The frame between two conveyor beds stands on four legs, one near each corner. This is one leg.

- Heights are from the floor. The leg fills the space between a foot plate, whose top is at 75 mm, and the underside of a beam at 410 mm.
- The beam is square tube, 100 mm wide with 4 mm walls. The foot plate is 100 × 100 mm under the leg.
- The foot plate stands on a jack screw 105 mm to one side of the leg's axis.
- Frame and load weigh at most 600 kg. On an uneven floor two diagonal legs may carry it all, 3,000 N each.
- Dusty indoor hall; the frame is coated after it is joined.
- 100 a year.

The jack screw stands off the axis, so the leg bends as well as carrying weight: 3,000 N × 105 mm = 315 Nm. I take S235 square tube, 100 × 100 × 4 mm, the beam's own size. Two of its walls then stand under the beam's side walls, so the load doesn't rest on the beam's thin flat face alone.

With a section modulus of about 46,000 mm³, bending gives 7 MPa and the direct load 2 MPa. Strength doesn't decide the section; the matching joint does.

The leg is sawn square to 335 mm and welded at both ends. That closes the tube, so a 6.5 mm hole in one wall, 60 mm below the top, lets the hot gas out. Nothing else needs machining.

The model, in OpenSCAD:

```openscad
// Bridge leg.

$fn = 96;

VENT_D = 6.5;
SOLE_Z = 65;
SOLE_T = 10;
BEAM = 100;
BEAM_T = 4;
BEAM_R = 8;
BEAM_TOP = 510;
eps = 0.01;

module rounded_rectangle(width, height, radius) {
    offset(r = radius)
        square([width - 2 * radius, height - 2 * radius], center = true);
}

module box_section(width, height, wall, radius) {
    difference() {
        rounded_rectangle(width, height, radius);
        rounded_rectangle(width - 2 * wall, height - 2 * wall, radius - wall);
    }
}

module leg() {
    difference() {
        translate([0, 0, SOLE_Z + SOLE_T])
            linear_extrude(height = BEAM_TOP - BEAM - SOLE_Z - SOLE_T)
                box_section(BEAM, BEAM, BEAM_T, BEAM_R);

        // vent
        translate([0, 0, BEAM_TOP - BEAM - 60])
            rotate([-90, 0, 0])
                cylinder(d = VENT_D, h = BEAM / 2 + eps);
    }
}

leg();
```
